Upper housing of a magnetic stirrer that also carries an electrode arm and sample ware. Coordinates (x,y,z) in mm from the front edge's middle at bench level.
- Tray below: 164.5x195, R4.5, with a lip 162x192.5 from z=7.2 to 9.5. Its screw pillars end at (-72,28,11.5), (58,28,29) and (±71,183,41).
- Beaker, 51 wide at its base, standing at z=43 on a 75.5x75.5x0.3 foil, over magnets that turn about (30.5,53.5), top z=38.7, radius 16.5. Their motor's bracket hangs from (6.5,53.5,30.5) and (54.5,53.5,30.5).
- Arm spigot 11x23 at (-59.5,171,56.5), braked in its socket by two O-rings 8.5x1.5, bearing 8 N x 266 mm = 2,130 N mm; a 15 mm ring on the tray lies below, z=5.5 to 10.5.
- Bottles Ø40 at (5.5,160) and (51.5,120), tube Ø19 at (45.5,162).
- Key foil 35.5x41.5 over a 30x34x0.8 board, rising 12.7° from (-47.5,20,28.4).
- Circuit board hung at (-64,77,27), (-36,77,27), (-53,97,27); M8 socket in the rear, x=-30, z=20.
- No spill may get in. 3,000 yearly.

Spills decide this shell: whatever stands on the deck stands in or on a closed surface. The beaker's platform is unbroken, and the magnets pull through it. Its underside is at z = 40.15, which leaves them 1.45 mm of running clearance.

The wells for bottles and tube have floors, and so has the arm's socket. The bottle wells are 44 mm wide at the rim for 40 mm bottles, so these lift out freely. A shallow dish and a spare 26 mm well complete the deck.

The arm's 2,130 N mm would strain the deck round a short socket. I continue the socket downward as a tube, tapering to 14.8 mm outside, which ends inside the tray's ring and is held at both ends.

The shell is injection-moulded in ABS with walls of about 2.5 mm. All screw bosses are plumb and the wells drafted, so the sloping shell leaves a simple mould. Only the rear socket's hole needs a side pin. The key board lies in a pocket flush under its foil, with a slot for its plug.

The part in build123d (millimetres):

```python
"""Stirrer shell."""

from math import cos, radians, tan
from build123d import *

CASE_W, CASE_D, CASE_R, CASE_DRAFT = 164.5, 195, 4.5, 1.5
WALL = 2.5
COVE = 1.2  # radius of the mouldings' inside corners
DECK = [(0, 15), (97.5, 43), (195, 55)]  # the crowned top, as y and z
PLINTH_BLEND = 2
FOOT_H = 3
FLOOR = FOOT_H + WALL
SEAM, SEAM_GAP, LIP_TOP, SKIRT = 7.2, 0.5, 9.5, 1.1
BOSS_D, PILOT = 6.4, 2.3  # for 2.9 screws
SMALL_BOSS_D, SMALL_PILOT = 5, 1.8  # for 2.2 screws
STIRRER_SCREWS = [(-72, 28, 11.5), (58, 28, 29), (-71, 183, 41), (71, 183, 41)]
SLOPE = 12.7
PANEL = Location((0, 20, 28.4), (SLOPE, 0, 0))
RECESS = 0.35
FOIL_R = 1.5
STIRRER_FOIL, PLINTH_X = (35.5, 41.5), -47.5
PLINTH = PANEL * Pos(PLINTH_X, 0)
KEY_BOARD_T = 0.8
LAMP_BOARD, LAMP_BOARD_Y, LAMP_SLOT, LAMP_SLOT_AT = (30, 34), 21, (9, 20), (-7, 21)  # the stirrer's keys and lamps
STIRRER_BOARD_AT = (-50, 92, 27)
STIRRER_BOARD_HOLES = [(-14, -15), (14, -15), (-3, 5)]
LINK_X, LINK_Z, LINK_HOLE = -30, 20, 8.3  # the stirrer's socket
PLATFORM, PLATFORM_X, PLATFORM_Y, PLATFORM_Z = 79, 30.5, 53.5, 43
PLATFORM_FOIL, PLATFORM_FOIL_T = 75.5, 0.3
DISH, DISH_Y, DISH_FLOOR = (46, 19), 114.5, 42
WELLS = [(5.5, 160, 44, 31), (51.5, 120, 44, 25), (45.5, 162, 21, 28), (7.5, 116, 26, 28)]  # x, y, diameter, floor
MOTOR_Z = 29
BRACKET_T = 1.5
BRACKET_PITCH = 48
SWIVEL_X = -59.5
SWIVEL_Y = 171
SWIVEL_Z = 56.5
SPIGOT_D = 11
SPIGOT_L = 23
STAY_D = 14.8
STAY_BORE = 11
ARM_DRAFT = 0.5


def plus(*points):
    return tuple(map(sum, zip(*points)))


def lean(height, angle):
    return height * tan(radians(angle))


def rounded(points):
    """A face through corners (x, y) or (x, y, radius)."""
    with BuildSketch() as face:
        Polygon(*[p[:2] for p in points], align=None)
        for x, y, radius in (p for p in points if len(p) == 3):
            fillet(face.vertices().sort_by_distance((x, y, 0))[0], radius)
    return face.sketch


def turned(points):
    """A solid of revolution about z through corners (r, z) or (r, z, radius)."""
    with BuildPart() as solid:
        with BuildSketch(Plane.XZ):
            add(rounded(points))
        revolve(axis=Axis.Z)
    return solid.part


def drafted(d, bottom, top, draft, *radius):
    """A round of diameter d at its bottom, which widens upward by the draft; radius: of its lower edge."""
    return turned([(0, bottom), (d / 2, bottom, *radius), (d / 2 + lean(top - bottom, draft), top), (0, top)])


def case_block(inset, bottom, top):
    """The housing's plan, leaning in above the seam."""
    with BuildPart() as block:
        with BuildSketch(Plane.XY.offset(bottom)):
            with Locations((0, CASE_D / 2)):
                RectangleRounded(CASE_W - 2 * inset, CASE_D - 2 * inset, max(CASE_R - inset, 2.5 * COVE))
        extrude(amount=top - bottom, taper=CASE_DRAFT)
    return block.part


def deck_of(body):
    return body.faces().filter_by(GeomType.CYLINDER).sort_by(SortBy.AREA)[-1]


def case_body(inset):
    with BuildPart() as body:
        with BuildSketch(Plane.YZ):
            with BuildLine():
                deck = ThreePointArc(*[(y, z - inset) for y, z in DECK])
                Polyline(deck @ 1, (CASE_D, 0), (0, 0), deck @ 0)
            make_face()
        extrude(amount=CASE_W, both=True)
        add(case_block(inset, SEAM + SEAM_GAP, 58), mode=Mode.INTERSECT)
        fillet(deck_of(body).edges(), COVE if inset else 2)
    return body.part


def plinth(plane, size, slopes, depth, inset):
    """A raised pad whose top lies on the plane; slopes: of its front, its sides and its back."""
    with BuildPart() as pad:
        for down in (inset, depth + inset):
            front, side, back = (lean(down, a) - inset / cos(radians(a)) for a in slopes)
            with BuildSketch(plane.offset(-down)):
                with Locations((0, (back - front) / 2)):
                    Rectangle(size[0] + 2 * side, size[1] + front + back)
        loft(ruled=True)
        fillet(pad.edges() - pad.edges().group_by(Axis(plane.origin, plane.z_dir))[0], COVE)
    return pad.part


def foil_plane(x, foil):
    """The middle of a keypad's recess."""
    return Plane(PANEL * Pos(x, foil[1] / 2))


def recess(plane, size, depth):
    """A shallow seat on the plane, open enough to leave the mould on the slope."""
    with BuildPart() as seat:
        with BuildSketch(plane):
            RectangleRounded(size[0] + 0.4, size[1] + 0.4, FOIL_R + 0.2)
        extrude(amount=depth + 0.2, taper=-15)
    return seat.part


def shell(outer, room, screws, small_screws):
    """A housing's upper half, with cored bosses for the screws and a rebate for the tray's lip."""
    with BuildPart() as hollow:
        add(room)
        for places, boss, pilot in ((screws, BOSS_D, PILOT), (small_screws, SMALL_BOSS_D, SMALL_PILOT)):
            for x, y, z in places:
                with Locations((x, y)):
                    add(drafted(boss, z, 70, 0.5) - drafted(pilot, z, 70, 0), mode=Mode.SUBTRACT)
        add(case_block(SKIRT, SEAM + SEAM_GAP, LIP_TOP))
    with BuildPart() as half:
        add(outer)
        add(hollow.part, mode=Mode.SUBTRACT)
    return half.part


def key_pocket(panel, board, y, slot, slot_at):
    """The room for a key board, which lies flush with the foil's seat, and the slot for its plug."""
    with BuildPart() as pocket:
        add(recess(Plane(panel * Pos(0, y, -KEY_BOARD_T)), board, KEY_BOARD_T))
        with BuildSketch(Plane(panel * Pos(*slot_at, -KEY_BOARD_T))):
            RectangleRounded(*slot, 1)
        extrude(amount=WALL + 0.5, dir=(0, 0, -1))
    return pocket.part


STIRRER_BOARD_SCREWS = [plus(STIRRER_BOARD_AT, (x, y, 0)) for x, y in STIRRER_BOARD_HOLES]
PLATFORM_TOP = Plane.XY.offset(PLATFORM_Z).shift_origin((PLATFORM_X, PLATFORM_Y, PLATFORM_Z))
SOCKET_FLOOR = SWIVEL_Z - SPIGOT_L - 0.3
SPIGOT_TIP = SPIGOT_D - 2 * lean(SPIGOT_L, ARM_DRAFT)


def dish(inset):
    """The dish in the deck, or with the wall as inset what it takes from the room."""
    with BuildPart() as hollow:
        with BuildSketch(Plane.XY.offset(DISH_FLOOR - inset)):
            with Locations((PLINTH_X, DISH_Y)):
                RectangleRounded(DISH[0] + 2 * inset, DISH[1] + 2 * inset, 1.5 + inset)
        extrude(amount=12, taper=-6)
        fillet(hollow.edges().group_by(Axis.Z)[0], COVE + inset / 2)
    return hollow.part


def stirrer_body(inset):
    """The stirrer's outside, or with the wall as inset its room."""
    under = inset + RECESS * bool(inset)
    with BuildPart() as body:
        add(case_body(inset))
        add(plinth(PLATFORM_TOP, (PLATFORM, PLATFORM), (18, 17, 17), 28, under))
        add(plinth(foil_plane(PLINTH_X, STIRRER_FOIL).offset(RECESS - KEY_BOARD_T * bool(inset)), plus(STIRRER_FOIL, (4, 4)), (32, 25, 25), 11, under))
        if not inset:
            fillet(deck_of(body).inner_wires().edges(), PLINTH_BLEND)
        for x, y, d, floor in WELLS:
            with Locations((x, y)):
                add(drafted(d - 0.7 + 1.8 * inset, floor - inset, 60, 1, COVE + inset), mode=Mode.SUBTRACT)
        add(dish(inset), mode=Mode.SUBTRACT)
        with Locations((SWIVEL_X, SWIVEL_Y)):
            if not inset:
                add(drafted(16.5, 51, SWIVEL_Z, -3))
            add(drafted(SPIGOT_TIP + 0.2 + 1.8 * inset, SOCKET_FLOOR - inset, 60, ARM_DRAFT), mode=Mode.SUBTRACT)
        if inset == WALL:
            rims = [wire for wire in deck_of(body).inner_wires() if wire.bounding_box().min.Y > PLATFORM_Y]  # of the wells, the dish and the socket
            fillet([edge for wire in rims for edge in wire.edges()], COVE)
    return body.part


BRACKET_SCREWS = [(PLATFORM_X + x * BRACKET_PITCH / 2, PLATFORM_Y, MOTOR_Z + BRACKET_T) for x in (-1, 1)]

with BuildPart() as top:
    add(shell(stirrer_body(0), stirrer_body(WALL), STIRRER_SCREWS + BRACKET_SCREWS, STIRRER_BOARD_SCREWS))
    with Locations((SWIVEL_X, SWIVEL_Y)):
        add(drafted(STAY_D, FLOOR + 0.5, SOCKET_FLOOR - WALL, ARM_DRAFT) - drafted(STAY_BORE, FLOOR, SOCKET_FLOOR - WALL, -ARM_DRAFT))
        add(drafted(SPIGOT_D, SWIVEL_Z - 1.2, SWIVEL_Z, 25), mode=Mode.SUBTRACT)  # leads the O-rings in
    add(recess(foil_plane(PLINTH_X, STIRRER_FOIL), STIRRER_FOIL, RECESS), mode=Mode.SUBTRACT)
    add(recess(PLATFORM_TOP.offset(-PLATFORM_FOIL_T), (PLATFORM_FOIL, PLATFORM_FOIL), PLATFORM_FOIL_T), mode=Mode.SUBTRACT)
    add(key_pocket(PLINTH, LAMP_BOARD, LAMP_BOARD_Y, LAMP_SLOT, LAMP_SLOT_AT), mode=Mode.SUBTRACT)
    with Locations(Location((LINK_X, CASE_D, LINK_Z), (90, 0, 0))):
        Cylinder(LINK_HOLE / 2, 8, mode=Mode.SUBTRACT)

result = top.part
```
